Each lifting arm of a dredging head has two upright plates, 6 mm thick, with 56 mm between them and a bent strip that joins them along the top. From a kink in their lower edges, these run straight forward and down at 21 degrees, and meet the hood's round back after 242 mm. This part joins the plates along that stretch, so that they don't rack when the head is pushed sideways with 1 kN an arm, 0.5 m from the pivot. A track passes 12 mm below the edges at the lowest position, so nothing may hang beneath them. The arm is dipped in muddy water all day. 120 a year.

A flat strip between the plates, flush with their lower edges, makes the arm a box and takes nothing from the track's clearance. Its width is the gap, 56 mm.

The side push makes 500 N m. Across plates whose middles are 62 mm apart that is 8 kN, which this strip and the top one pass on as shear. Even if this one took it all, over 222 x 3 mm that would be about 12 MPa, so mild steel S235 is ample, and 3 mm is mainly what welds well to a 6 mm plate.

I stop the strip at 222 mm, 20 mm short of the hood. That is the low end of the box, and the gap lets water run out. It is a plain laser-cut rectangle with no bends or holes, welded along both sides and painted with the head.

The model, in CadQuery:

```python
"""Arm bottom, drawn where it sits on the robot: x points to the rear, y up, and z across from midway between the plates.
The origin is at ground level, midway along the tracks; the kink is at x = -484.9, y = 292."""

import math
import cadquery as cq


def polar(r, angle, centre=(0, 0)):
    return (centre[0] + r * math.cos(math.radians(angle)), centre[1] + r * math.sin(math.radians(angle)))


PIVOT = (-405, 331)
ARM_GAP = 56
STRIP_T = 3
ARM_END_R = 26
ARM_RISES, ARM_KINK = (9, 21), 85  # the underside arches over the track, 12 clear with the head down and the idler drawn forward

ARM_HEEL = polar(ARM_END_R, ARM_RISES[0] - 90, PIVOT)
ARM_ARCH = polar(-ARM_KINK, ARM_RISES[0], ARM_HEEL)
end = polar(222, ARM_RISES[1] + 180, ARM_ARCH)

strip = (
    cq.Workplane("XY")
    .polyline([
        ARM_ARCH,
        end,
        polar(STRIP_T, ARM_RISES[1] + 90, end),
        polar(STRIP_T, ARM_RISES[1] + 90, ARM_ARCH),
    ])
    .close()
    .extrude(ARM_GAP / 2, both=True)
)

result = strip
```
